Along each flank of a spraying drone, something must join the two body plates so that they bend as one box. Lengths are in mm along the drone from its centre, nose negative.

- The plates' inner faces are 50 apart and parallel.
- Both plates have 4.5 mm holes at -125, -55, 10 and 72, on a straight line, 4 inside their edge where the body is narrowest.
- Arm blocks leave the length from -137.4 to 85.2 free.
- Hose fittings inside the body come within 9.5 of that narrowest edge.
- The outer side is exposed to spray and washing.
- Worst load: one rotor's full lift, 170 N, as vertical shear.
- 1,000 a year; every gram counts against flight time.

Shear of 170 N is small, so the screws set the size. An M4 thread in the middle of an 8 mm bar keeps 2 mm of metal on each side, and 8 mm clears the hose fittings. The beam is 220 mm long and fills the 50 mm between the plates.

It is sawn from 6061 flat bar. Two pockets, 6 mm deep, are milled from the outer face and leave a 2 mm web. Even the 32 mm of web height in the taller pocket carries the shear at 170 / (32 x 2) = 2.7 MPa.

The pockets are laid out round the threads. The first is a 56 x 32 mm rectangle. A full-thickness post, 14 mm wide, stands at -55. The second pocket tapers from 32 to 8 mm high, and so passes between the blind holes at 10. Corner radii of 4.2 mm let an 8 mm cutter run round without stopping. The eight holes are tapped 7.5 mm deep from the two edges, in a jig.

The part in FreeCAD (millimetres):

```python
"""Side beam. Along x, outer face on y = 0 looking to -y, middle on z = 0."""

import FreeCAD as App
import Part
from FreeCAD import Vector
from math import radians, tan

FRAME_H = 50
BEAM_X, BEAM_T, BEAM_POCKET, BEAM_THREAD = (-137, 83), 8, 6, 7.5
BEAM_SCREWS = (-125, -55, 10, 72)
BEAM_WEDGES = [[(-118, 16), (-62, 16), (-62, -16), (-118, -16)], [(-48, 16), (68, 4), (68, -4), (-48, -16)]]
CUTTER_R = 4.2
PITCH = {3: 0.5, 4: 0.7, 5: 0.8, 6: 1, 8: 1.25}
POINT = 140


def tap_depths(size, thread):
    """Core diameter and drilled depth of a blind tapped hole."""
    return round(size - PITCH[size], 1), thread + 2 * PITCH[size]


def tapped(size, thread, point, way):
    """A blind tapped hole from point, going that way."""
    core, depth = tap_depths(size, thread)
    hole = Part.makeCylinder(size / 2, thread, point, way)
    drill = Part.makeCylinder(core / 2, depth, point, way)
    tip = Part.makeCone(core / 2, 0, core / 2 / tan(radians(POINT / 2)), point + way * depth, way)
    return hole.multiFuse([drill, tip]).removeSplitter()


def beam_pockets():
    pockets = []
    for wedge in BEAM_WEDGES:
        points = [Vector(x, 0, z) for x, z in wedge]
        pocket = Part.Face(Part.makePolygon(points + points[:1])).extrude(Vector(0, BEAM_POCKET, 0))
        corners = [e for e in pocket.Edges if e.BoundBox.YLength > BEAM_POCKET / 2]
        pockets.append(pocket.makeFillet(CUTTER_R, corners))
    return pockets


def beam_holes():
    return [tapped(4, BEAM_THREAD, Vector(x, BEAM_T / 2, s * FRAME_H / 2), Vector(0, 0, -s))
            for s in (-1, 1) for x in BEAM_SCREWS]


beam = Part.makeBox(BEAM_X[1] - BEAM_X[0], BEAM_T, FRAME_H, Vector(BEAM_X[0], 0, -FRAME_H / 2))
for tool in beam_pockets() + beam_holes():
    beam = beam.cut(tool)

result = beam
Part.show(result)
```
